- Part: the compound gear that drives the output wheel of a steering servo.
- It turns freely on a fixed, hardened 1.5 mm pin. Height z is measured from the top of the gear below it on that pin, which also carries its weight.
- Driven by: 10-tooth pinion, module 0.4, 20°, shift +0.3, 9 mm away, z 3.9 to 7.35. Below z 3.9 that gear is a drum 10 mm across.
- Drives: 33-tooth acetal wheel, module 0.5, 25°, shift -0.2, 11 mm away on the opposite side, 17.3 mm across, z 0.05 to 4.55.
- Above: the pin's socket, a 3.6 mm boss, comes down to z 6.3; the roof is at z 8.5.
- On the output wheel's axis: its shaft, 7 mm across, rises from the wheel; the seat of the shaft's bushing, 11.4 mm across, comes down to z 7.8.
- Stall load: 37 N at the output wheel's teeth, 15 N at the driving pinion's.
- Greased, in damp air. 200,000 needed a year.

The centre distances settle the teeth: 35 of module 0.4 on the driven side and 11 of module 0.5 on the driving side.

That small pinion takes 37 N, the most in the train, so the gear is moulded in PA6 with 30% glass. I estimate 40 MPa at the roots before notch effects. Nylon also runs on the acetal wheel without like rubbing on like.

The 35-tooth wheel overlaps the output wheel, so it has to sit above it. The pinion is 4.9 mm long, which leaves 0.4 mm between the two for float and rock. The wheel's face is 2.4 mm. Its tips pass the output shaft with 0.2 mm to spare, and its top stays 0.45 mm under the bushing's seat.

The pin's socket comes down below the top of the wheel. A recess 10.4 mm across, with a 1.2 mm web under it, makes room for the boss and keeps the sections even. The bore is 1.54 mm and 6.1 mm long, which keeps the gear upright on its pin.

The model, in build123d:

```python
"""Third gear. Here z = 0 is its underside, which runs at z 0.05 in the brief; the output wheel lies toward +x."""

import math
from build123d import *

HIGH_SEAM = 23
DRAFT, SHORT_DRAFT = 0.5, 1  # degrees, on deep and on shallow walls
ROOT_R = 0.35
LEAD_IN, BORE_LEAD_IN = 0.3, 0.1  # chamfers on seats, and on the fine bores of the gears
RUNNING_PLAY = 0.04
STAGE_3 = (0.4, 10, 35, 20, 0.3)
STAGE_4 = (0.5, 11, 33, 25, 0.2)
THINNING = 0.03  # modules off each tooth; with the play of the bores the output has 1.5 degrees of backlash
ROOT_RISE = 0.45  # modules from the root circle to where the full round of the root meets the flanks
FACE_1, FACE_2, FACE_3, FACE_4 = 1, 1.2, 2.4, 4.5  # widths of the four wheels
END_PLAY = 0.05
WHEEL_GAP = 0.4  # between wheels that overlap, for their float and rock
PAD_H = 0.2
GEAR_1_Z = HIGH_SEAM + PAD_H + END_PLAY
GEAR_2_Z = GEAR_1_Z + FACE_1 + WHEEL_GAP
GEAR_3_Z = GEAR_2_Z + FACE_2 + WHEEL_GAP
WHEEL_3_Z = GEAR_3_Z + FACE_4 + WHEEL_GAP
WEB = 1.2  # webs and rims of the gears
RIM_3_BORE = 10.4
PIN_D = 1.5
GEAR_BORE = PIN_D + RUNNING_PLAY


def lean(height, angle=DRAFT):
    """How far a drafted wall moves over a height."""
    return height * math.tan(math.radians(angle))


def post(x, y, d, z_from, z_to, angle=SHORT_DRAFT):
    """A round boss or hole that is d across at z_from and narrows toward z_to."""
    height, plane = abs(z_to - z_from), Plane((x, y, z_from), x_dir=(1, 0, 0), z_dir=(0, 0, z_to - z_from))
    if not angle:
        return Solid.make_cylinder(d / 2, height, plane)
    return Solid.make_cone(d / 2, d / 2 - lean(height, angle), height, plane)


def lead_in(x, y, d, z, way, size=LEAD_IN):
    """The chamfer at the mouth of a hole that runs up (way 1) or down (way -1) from z."""
    return post(x, y, d + 2 * size, z, z + way * size, 45)


def rounded(hollow, z):
    """A hollow whose floor, at height z, meets its walls in a radius."""
    return hollow.fillet(ROOT_R, [e for e in hollow.edges().filter_by(Plane.XY) if abs(e.center().Z - z) < 0.01])


def gear_outline(module, teeth, pressure_angle, shift, tooth_at, thinning=THINNING):
    """Involute spur teeth with full round roots; one of them points toward the angle tooth_at."""
    alpha = math.radians(pressure_angle)
    pitch_r = module * teeth / 2
    base_r = pitch_r * math.cos(alpha)
    tip_r, root_r = pitch_r + module * (1 + shift), pitch_r - module * (1.25 - shift)
    half_at_base = (math.pi / 2 + 2 * shift * math.tan(alpha) - thinning) / teeth + math.tan(alpha) - alpha

    def flank(r):
        roll = math.acos(min(base_r / r, 1))
        return half_at_base - math.tan(roll) + roll

    def polar(r, angle):
        return r * math.cos(angle), r * math.sin(angle)

    foot_r = root_r + module * ROOT_RISE
    radii = [foot_r + (tip_r - foot_r) * k / 5 for k in range(6)]
    step, edges = 2 * math.pi / teeth, []
    for k in range(teeth):
        middle = math.radians(tooth_at) + k * step
        rising = [polar(r, middle - flank(r)) for r in radii]
        falling = [polar(r, middle + flank(r)) for r in reversed(radii)]
        edges += [
            Edge.make_spline([Vector(p) for p in rising]),
            Edge.make_three_point_arc(rising[-1], polar(tip_r, middle), falling[0]),
            Edge.make_spline([Vector(p) for p in falling]),
            Edge.make_three_point_arc(falling[-1], polar(root_r, middle + step / 2), polar(foot_r, middle + step - flank(foot_r))),
        ]
    return Face(Wire(edges))


def pinion(stage, toward, z):
    """The pinion of a stage at height z, with a tooth toward its wheel."""
    module, teeth, _, pressure_angle, shift = stage
    return gear_outline(module, teeth, pressure_angle, shift, toward).translate((0, 0, z))


def wheel(stage, toward, z, more_shift=0, more_thinning=0):
    """The wheel of a stage at height z, with a gap toward its pinion."""
    module, _, teeth, pressure_angle, shift = stage
    return gear_outline(module, teeth, pressure_angle, -shift - more_shift, toward + 180 / teeth, THINNING + more_thinning).translate((0, 0, z))


def pin_bore(length):
    """The running bore of a compound gear, with its lead-in."""
    return [post(0, 0, GEAR_BORE, 0, length, 0), lead_in(0, 0, GEAR_BORE, 0, 1, BORE_LEAD_IN)]


under = WHEEL_3_Z - GEAR_3_Z
with BuildPart() as gear:
    extrude(pinion(STAGE_4, 0, 0), under)
    extrude(wheel(STAGE_3, 180, under), FACE_3)
    # The wheel is cored from above; the pin's socket in the top case dips into it
    add(rounded(post(0, 0, RIM_3_BORE, under + FACE_3, under + WEB, 10), under + WEB), mode=Mode.SUBTRACT)
    add(pin_bore(under + WEB), mode=Mode.SUBTRACT)

result = gear.part
```
